One elbow housing per robot arm, 2,000 a year. It turns between the upper arm's cheeks, whose inner faces are at y ±62, and carries the forearm's drive. Datum: the elbow axis in the middle plane; x forward, y left, z up.
- Left: a drive flange of 107 mm seats at y 18 on ten M5, 96 mm circle. Its 60 mm square motor points right, to y −84.
- Right: a bearing of 110 mm bore, 8 mm wide, with its outer edge at y −70. A 16 mm cable bundle enters through it.
- Front, x 131: a reducer body of 74 mm at z 42, twelve M3 on 84 mm; a front casting on four M5 at y ±48, z 42 ±36.
- Also on x 131: a cable cassette on two M4, at y −26.8, z 88.3 and at y 26.8, z −4.3. Its 11 mm spout for the leads goes through the wall at y 26.8, z 88.3.
- Belt motor bracket: M5 at (62, 21, 49) and (62, 38, 49).
- Inside: a clip for the 16 mm bundle (M4), one for a 20 mm hose union (M5), one for a 10 mm bundle of hoses (M4), and two earth rings (M4 each).
- Lid: a plane through x 100, z 103, falling 17° to the rear.
- A stop pad meets it at x 121, z 113.

Peak torque is 204 N m.

Two drives cross here at right angles, and cables need the space between them. That makes a hollow box, so I cast it in A356 with a sand core in a gravity die, heat-treat it to T6 and mill the seats. The walls are 5 mm.

The left side is bored to 107 mm, 43 mm deep, so the drive sinks in and the side face stays at y 61, 1 mm from the cheek. On the right a hub carries the bearing on a milled seat of 110.03 mm, for a press fit. It is open to 102 mm inside. Beside the flat of the 60 mm motor that leaves 21 mm, which passes the 16 mm bundle.

The top is cut off along the 17° slope, so that the belt motor and the plugs can be reached from above. Six M4 threads hold the lid. A raised pad at the front takes the stop's blow and has two M4 threads of its own. An 8 mm shelf inside seats cable clips and earth rings.

The part in build123d (millimetres):

```python
"""Elbow housing."""

import math
from collections import namedtuple
from functools import cache
from build123d import *

ARM_L = 350
ELBOW_UP = 42
DRAFT = 0.03  # slope of cast faces away from the parting
FAR = 600  # larger than any piece
TIGHT = 0.03
STOCK = 1.5  # on cast faces that are machined
UP, DOWN, LEFT, RIGHT, FORE, AFT = (Vector(v) for v in ((0, 0, 1), (0, 0, -1), (0, 1, 0), (0, -1, 0), (1, 0, 0), (-1, 0, 0)))
ARM_ROWS = ((20, 60, 36, 32, 50, -56, 40, -66), (50, 50, 36, 20, 50, -58, 40, -68), (78, 40, 36, 11, 50, -59, 40, -69),
            (105, 37, 36, 6, 52, -59, 42, -70), (130, 38, 41, 3, 65, -60, 53, -72), (155, 38, 52, 2, 92, -60, 75, -73),
            (180, 40, 68, 7, 110, -59, 90, -74), (205, 50, 87, 20, 115.5, -58, 94, -74), (232, 64, 94, 41, 116, -58, 95, -74),
            (260, 72, 95, 53, 116, -58, 95, -74), (290, 74, 95, 57, 116, -58, 95, -74), (320, 74, 95, 58, 116, -58, 95, -74),
            (ARM_L, 74, 95, 58, 116, -58, 95, -74))
FORK_Y = 62
ELBOW_Y, ELBOW_R, ELBOW_FRONT, EXTENDER_FRONT = 59, 66, 131, 193
HOOD = Plane((100, 0, 103)).rotated((0, -17, 0))  # seat of the elbow cover
PERCH_X = 121
PERCH_Z = 113
PERCH_PITCH = 30
ELBOW_WALL = 5
SHELF_Z, SHELF_T, SHELF_FRONT, SHELF_RIGHT = 51, 8, -27, -32  # in the elbow, for the clips of hoses and union and the earth rings
Gear = namedtuple("Gear", "od flange body length tail out proud cup pcd screws screw out_pcd out_screws out_screw race")
GEAR_25 = Gear(107, 10, 86, 46, 0, 58, 4, 64, 96, 10, 5, 42, 8, 8, 62)
GEAR_J4 = Gear(95, 8, 74, 19, 25.5, 62, 3, 52, 84, 12, 3, 46, 8, 4, 66)
ADAPTER_T = 12
J1_SEAT = 164
J2_SEAT = 27
J3_SEAT = 30
J3_HUB = 110
HUB_WALL = 4
J3_BEARING = (J3_HUB, 126, 8)
COIL_LEG_D = 11
COIL_LEG_PCD = 107
BRACKET_T = 3
J4_PAD_Z = 49
SLOT_WASHER = {4: (4.3, 12, 1.6), 5: (5.3, 15, 2)}  # DIN 7349, over the slots that tension the belts: bore, outside, thickness
BUNDLE = 16
CLIP_W = 12
CLIP_T = 1
CLIP_TIGHT = 0.4
UNION_D = 20
THIN_BUNDLE = 10
RING_T = 0.8
LOCK_WASHER_T = 0.5
THREAD = {3: (0.5, 3.4, 5.5, 2.5), 4: (0.7, 4.5, 7, 3), 5: (0.8, 5.5, 8.5, 4), 6: (1, 6.6, 10, 5), 8: (1.25, 9, 13, 6), 10: (1.5, 11, 16, 8),
          12: (1.75, 13.5, 18, 10)}
LEAD_IN = 0.4
POINT = math.tan(math.radians(20))


def level(z, way=1):
    return Plane((0, 0, z), (1, 0, 0), (0, 0, way))


def side(y, way=1):
    """A plane across Y that faces left (1) or right (-1)."""
    return Plane((0, y, 0), (1, 0, 0), (0, way, 0))


def front(x, way=1):
    return Plane((x, 0, 0), (0, 1, 0), (way, 0, 0))


def outline(plane, corners):
    """A polygon through corners (u, v) or (u, v, radius)."""
    spots = [Vector(c[:2]) for c in corners]
    bends = []
    for k, c in enumerate(corners):
        here, r = spots[k], c[2] if len(c) > 2 else 0
        a, b = (spots[k - 1] - here).normalized(), (spots[(k + 1) % len(spots)] - here).normalized()
        half = math.radians(a.get_angle(b)) / 2
        reach = r / math.tan(half)
        bends.append([here + a * reach, here + (a + b).normalized() * (r / math.sin(half) - r), here + b * reach] if r else [here])
    edges = []
    for bend, following in zip(bends, bends[1:] + bends[:1]):
        edges += [Edge.make_three_point_arc(*bend)] if len(bend) > 1 else []
        edges.append(Edge.make_line(bend[-1], following[0]))
    return plane * Face(Wire(edges))


def prism(plane, corners, length):
    return Solid.extrude(outline(plane, corners), plane.z_dir * length)


def lofted(sections, ruled=True):
    return Solid.make_loft([s.outer_wire() for s in sections], ruled)


def turned(plane, profile):
    """A profile of (radius, height) corners, revolved about the plane's normal."""
    return Solid.revolve(outline(Plane(plane.origin, plane.x_dir, -plane.y_dir), profile), 360, Axis(plane.origin, plane.z_dir))


def block(x0, x1, y0, y1, z0, z1):
    return Solid.make_box(x1 - x0, y1 - y0, z1 - z0, Plane((x0, y0, z0)))


def beyond(plane):
    """All that lies in front of a plane."""
    return prism(plane, oblong(2 * FAR, 2 * FAR), FAR)


def oblong(w, h, r=0, u=0, v=0):
    return [(u - w / 2, v - h / 2, r), (u + w / 2, v - h / 2, r), (u + w / 2, v + h / 2, r), (u - w / 2, v + h / 2, r)]


def mirrored(half):
    """Corners from v = 0 round to v = 0, and back on the other side."""
    return [*half, *((u, -v, *r) for u, v, *r in reversed(half) if v)]


def facing(at, way):
    return Plane(at, (0, 1, 0) if abs(way.X) > 0.9 else FORE - way * way.X, way)


def ring(plane, pcd, count, start=0):
    return [plane.from_local_coords(Vector(pcd / 2, 0).rotate(Axis.Z, start + 360 * k / count)) for k in range(count)]


def pairs(*spots):
    return [(s * a, b) for a, b in spots for s in (1, -1) if s > 0 or a]


def post(at, way, d, length, taper=0.0):
    """A round boss that loses taper a side for each millimetre of its length."""
    return turned(facing(at, way), [(0, 0), (d / 2, 0), (d / 2 - taper * length, length), (0, length)])


def past_stock(plane, pull, half):
    """What lies beyond the machining stock on a face that runs along the die's pull: the stock is ridged at the parting."""
    across = Plane(plane.origin - pull * plane.origin.dot(pull), pull, pull.cross(plane.z_dir))
    eaves = STOCK + DRAFT * (half - 200)
    return prism(across.offset(-FAR), [(-200, eaves), (0, STOCK + DRAFT * half), (200, eaves), (200, FAR), (-200, FAR)], 2 * FAR)


Bolts = namedtuple("Bolts", "spots way size length grip head", defaults=["ISO4762"])
Round = namedtuple("Round", "kind spots way d depth")
Flat = namedtuple("Flat", "plane a b rise cutter")


def tapped(bolts, through=None):
    pitch = THREAD[bolts.size][0]
    return Round("tap", [p - bolts.way * bolts.grip for p in bolts.spots], bolts.way, bolts.size,
                 (through or bolts.length - bolts.grip) + 2.5 * pitch)


def bore(plane, d, depth, kind="bore"):
    return Round(kind, [plane.origin], plane.z_dir, d, depth)


def flat_corners(cut):
    a, b = (cut.plane.to_local_coords(Vector(p)) for p in (cut.a, cut.b))
    return oblong(abs(b.X - a.X), abs(b.Y - a.Y), cut.cutter / 2, (a.X + b.X) / 2, (a.Y + b.Y) / 2)


def round_profile(kind, d, depth):
    r = d / 2
    if kind == "tap":
        pitch = THREAD[d][0]
        core, low = r - pitch / 2, depth + 2 * pitch
        return [(0, 0), (r, 0), (r, -depth), (core, -depth), (core, -low), (0, -low - core * POINT)]
    return {"drill": [(0, 0), (r, 0), (r, -depth), (0, -depth - r * POINT)],
            "ream": [(0, 0), (r + LEAD_IN, 0), (r, -LEAD_IN), (r, -depth), (r - 0.1, -depth), (r - 0.1, -depth - 1), (0, -depth - 1 - r * POINT)],
            "bore": [(0, 0), (r + LEAD_IN, 0), (r, -LEAD_IN), (r, -depth), (0, -depth)],
            "spigot": [(r - LEAD_IN, 0), (r + 6, 0), (r + 6, -depth), (r, -depth), (r, -LEAD_IN)],
            "groove": [(r - 1.5, 0), (r + 1.5, 0), (r + 1.5, -depth), (r - 1.5, -depth)],
            "countersink": [(0, 0), (r, 0), (0, -depth)]}.get(kind, [(0, 0), (r, 0), (r, -depth), (0, -depth)])


def machine(cuts):
    """Takes faces, bores and holes off the part that is being built."""
    for cut in cuts:
        if isinstance(cut, Flat):
            extrude(outline(cut.plane, flat_corners(cut)), cut.rise, dir=cut.plane.z_dir, mode=Mode.SUBTRACT, clean=False)
        elif cut.kind == "slot":
            a, b = cut.spots
            with BuildSketch(Plane((a + b) / 2, b - a, cut.way), mode=Mode.PRIVATE) as slot:
                SlotCenterToCenter((b - a).length, cut.d)
            extrude(slot.sketch, cut.depth, dir=-cut.way, mode=Mode.SUBTRACT, clean=False)
        else:
            with Locations(*[facing(p, cut.way) for p in cut.spots]):
                add(turned(Plane.XY, round_profile(cut.kind, cut.d, cut.depth)), mode=Mode.SUBTRACT, clean=False)


def take(*shapes):
    add(list(shapes), mode=Mode.SUBTRACT, clean=False)


def keep(shape):
    add(shape, mode=Mode.INTERSECT, clean=False)


def join(*shapes):
    add(list(shapes), clean=False)


@cache
def elbow_skin(wall=0):
    """Side outlines from the middle outward; top and rear are bevelled more than the belly."""
    def profile(top, nose, belly):
        top, nose, belly = top + wall, nose + wall, belly + wall
        r = ELBOW_R + 10 - belly
        return [(EXTENDER_FRONT + 12, belly - 13), (EXTENDER_FRONT + 12, 96 - nose), (103, 112 - (top + nose) / 2, 60), (-22, 111 - top, 50),
                (-83 + belly + top / 6, 94 - 0.8 * top, 24 - wall),
                (-r + 4, -r + 2, r - 5), (0.45 * r, -r + 2, r - 8), (78 - belly / 2, belly - 27, 50)]
    rows = ((0, 0, 0, 0), (43 - wall / 3, 1.3, 1.3, 1.3), (48 - wall / 2, 4, 2.5, 2), (55 - 0.8 * wall, 15, 6.5, 4.5))
    sections = [outline(side(s * y, -1), profile(*inset)) for s, part in ((-1, rows[:0:-1]), (1, rows)) for y, *inset in part]
    flanks = [outline(side(s * (ELBOW_Y - wall), -1).rotated((s, 0, 0)), profile(26, 13, 9)) for s in (-1, 1)]
    return lofted([flanks[0], *sections, flanks[1]])


def clocked(plane, angle):
    return Plane(plane.origin, plane.x_dir.rotate(Axis((0, 0, 0), plane.z_dir), angle), plane.z_dir)


def gear_bolts(gear, plane, length, packing=0):
    return Bolts(ring(plane.offset(gear.flange), gear.pcd, gear.screws, 180 / gear.screws), plane.z_dir, gear.screw, length, gear.flange + packing)


Clip = namedtuple("Clip", "plane d")


def clip_on(seat, way, along, d=BUNDLE):
    return Clip(Plane(Vector(seat) + way * (d / 2 + CLIP_T), along, way), d)


def clip_bolt(clip):
    size, length, head = (5, 10, "ISO4762") if clip.d > BUNDLE else (4, 8, "ISO7380")
    return Bolts([clip.plane.from_local_coords((0, clip.d / 2 + 6, CLIP_T - clip.d / 2))], clip.plane.z_dir, size, length, 2 * CLIP_T, head)


J1_GEAR = clocked(level(J1_SEAT), 90)
J2_GEAR = clocked(side(J2_SEAT), -105)
J3_GEAR = clocked(side(J3_SEAT), -25)
J4_GEAR = Plane((ELBOW_FRONT, 0, ELBOW_UP), LEFT, FORE)
J1_MOTOR, J2_MOTOR, J3_MOTOR = (p.offset(-ADAPTER_T) for p in (J1_GEAR, J2_GEAR, J3_GEAR))
J3_GEAR_BOLTS = gear_bolts(GEAR_25, J3_GEAR, 30, ADAPTER_T)
J4_GEAR_BOLTS = gear_bolts(GEAR_J4, J4_GEAR, 16)
J4_COIL = clocked(J4_GEAR, 60)  # its X points to the spout for the leads
J4_COIL_BOLTS, J4_SPOUT = Bolts(ring(J4_COIL.offset(22), COIL_LEG_PCD, 2, 60), FORE, 4, 30, 22), ring(J4_COIL, COIL_LEG_PCD, 1)
EARTH_GRIP = RING_T + LOCK_WASHER_T
ELBOW_EARTHS = [Bolts([Vector(-42, y, SHELF_Z + EARTH_GRIP)], UP, 4, 8, EARTH_GRIP) for y in (39, 27)]
HOOD_BOLTS = Bolts([HOOD.from_local_coords((u, y, 4)) for y, u in pairs((46, -11), (54, -95), (34, -178))], HOOD.z_dir, 4, 10, 4)
EXTENDER_BOLTS = Bolts([Vector(ELBOW_FRONT + 30, y, ELBOW_UP + z) for y, z in pairs((48, 36), (48, -36))], FORE, 5, 40, 30)
J4_BRACKET_GRIP, J5_PLATE_GRIP = (BRACKET_T + SLOT_WASHER[size][2] for size in (5, 4))
J4_BRACKET_BOLTS = Bolts([Vector(62, y, J4_PAD_Z + J4_BRACKET_GRIP) for y in (21, 38)], UP, 5, 14, J4_BRACKET_GRIP)
CREST_CLIP = clip_on(HOOD.from_local_coords((-124, 10, 0)), HOOD.z_dir, LEFT)
UNION_CLIP = clip_on((-57, -3, SHELF_Z), UP, RIGHT, UNION_D - CLIP_TIGHT)
HOSE_CLIP = clip_on((SHELF_FRONT - 6, -28, SHELF_Z), UP, FORE, THIN_BUNDLE)


def clip_pad(clip, depth, back=0, stock=0.0):
    """Under a clip and its foot, and back beyond its loop."""
    return prism(-clip.plane.offset(stock - clip.d / 2 - CLIP_T), oblong(CLIP_W, clip.d / 2 + 17 + back, 5, 0, (back - clip.d / 2 - 6) / 2), depth + stock)


def elbow_housing_body():
    gap, hub = FORK_Y - 1, FORK_Y + 8 + STOCK
    perch = lambda g: mirrored([(PERCH_X + 8 + g, 0), (PERCH_X + 7 + g, 24 + g, 6), (PERCH_X - 7 - g, 24 + g, 6), (PERCH_X - 8 - g, 0)])
    with BuildPart() as body:
        join(elbow_skin())
        with BuildPart(mode=Mode.PRIVATE) as wedge:
            join(past_stock(HOOD, LEFT, ELBOW_Y))
            keep(past_stock(Plane(HOOD.origin, LEFT, -HOOD.x_dir), LEFT, ELBOW_Y))
        take(wedge.part)
        take(past_stock(front(ELBOW_FRONT), LEFT, ELBOW_Y))
        join(turned(side(0), [(0, -hub), (J3_HUB / 2 + STOCK, -hub), (J3_HUB / 2 + 2, -gap), (ELBOW_R - 2, -gap), (ELBOW_R, 0),
                              (ELBOW_R - 2, gap + STOCK), (0, gap + STOCK)]))
        join(lofted([outline(level(z), perch(g)) for z, g in ((PERCH_Z - 12, 2), (PERCH_Z + 4, 0))]))
        take(past_stock(level(PERCH_Z), LEFT, 10))
        take(prism(side(1 - ELBOW_Y, -1), oblong(9, 2, 0.8, ARM_ROWS[-1][1] + 5), 4))  # J3's zero mark
    return body.part


def elbow_housing_room():
    seat = J3_MOTOR.origin.Y
    with BuildPart() as room:
        join(elbow_skin(ELBOW_WALL))
        take(beyond(front(ELBOW_FRONT - 12)))
        take(post((0, seat - 15, 0), LEFT, GEAR_25.od + 12, 70))
        take(block(53, 71, 13, 45, J4_PAD_Z - 10, J4_PAD_Z + STOCK), block(53, 71, 45, 70, J4_PAD_Z - 10, J4_PAD_Z - 1))
        take(*[post(p + HOOD.z_dir * 6, -HOOD.z_dir, 13, 24) for p in HOOD_BOLTS.spots])
        take(block(-90, SHELF_FRONT, SHELF_RIGHT, 70, SHELF_Z - SHELF_T, SHELF_Z + STOCK), clip_pad(CREST_CLIP, 18, stock=STOCK))
        join(turned(side(0), [(0, -95), (J3_HUB / 2 - HUB_WALL, -95), (J3_HUB / 2 - HUB_WALL, -30), (42, -30), (42, seat + STOCK),
                              (GEAR_25.od / 2 - 2, seat + STOCK), (GEAR_25.od / 2 - 2, 85), (0, 85)]))
        join(post((ELBOW_FRONT - 20, 0, ELBOW_UP), FORE, GEAR_J4.body - 4, 45))
    return room.part


ELBOW_HOUSING_CUTS = [
    Flat(HOOD, HOOD.from_local_coords((-220, -90, 0)), HOOD.from_local_coords((0.5, 90, 0)), 14, 20),
    Flat(front(ELBOW_FRONT), (0, -160, -120), (0, 160, 210), 5, 80),
    Flat(side(FORK_Y - 1), (-160, 0, -160), (160, 0, 160), 3, 80), Flat(side(-FORK_Y - 8, -1), (-160, 0, -160), (160, 0, 160), 3, 80),
    Flat(level(PERCH_Z), (PERCH_X - 16, -55, 0), (PERCH_X + 16, 55, 0), 4, 20), Flat(level(J4_PAD_Z), (49, -6, 0), (77, 47, 0), 3, 16),
    bore(side(FORK_Y - 1), GEAR_25.od, FORK_Y - 1 - J3_MOTOR.origin.Y), tapped(J3_GEAR_BOLTS),
    bore(side(-FORK_Y - 8, -1), J3_HUB + TIGHT, J3_BEARING[2], "spigot"),
    bore(J4_GEAR, GEAR_J4.body, 13), tapped(J4_GEAR_BOLTS, 12), tapped(EXTENDER_BOLTS, 12), tapped(HOOD_BOLTS), tapped(J4_BRACKET_BOLTS, 10),
    tapped(J4_COIL_BOLTS, 12), Round("drill", J4_SPOUT, FORE, COIL_LEG_D + 0.5, 13),
    Flat(level(SHELF_Z), (-67, SHELF_RIGHT - 6, 0), (SHELF_FRONT + 6, 3, 0), 3, 10), Flat(level(SHELF_Z), (-67, -10, 0), (-41, 30, 0), 3, 10),
    Flat(level(SHELF_Z), (-62, 19, 0), (-34, 47, 0), 3, 10), tapped(clip_bolt(CREST_CLIP)),
    *[tapped(b, SHELF_T) for b in (clip_bolt(UNION_CLIP), clip_bolt(HOSE_CLIP), *ELBOW_EARTHS)],
    Round("tap", [Vector(PERCH_X, s * PERCH_PITCH / 2, PERCH_Z) for s in (1, -1)], UP, 4, 7)]
body = elbow_housing_body()
room = elbow_housing_room()
cuts = ELBOW_HOUSING_CUTS

with BuildPart() as link:
    join(body)
    take(room)
    machine(cuts)

result = link.part
```
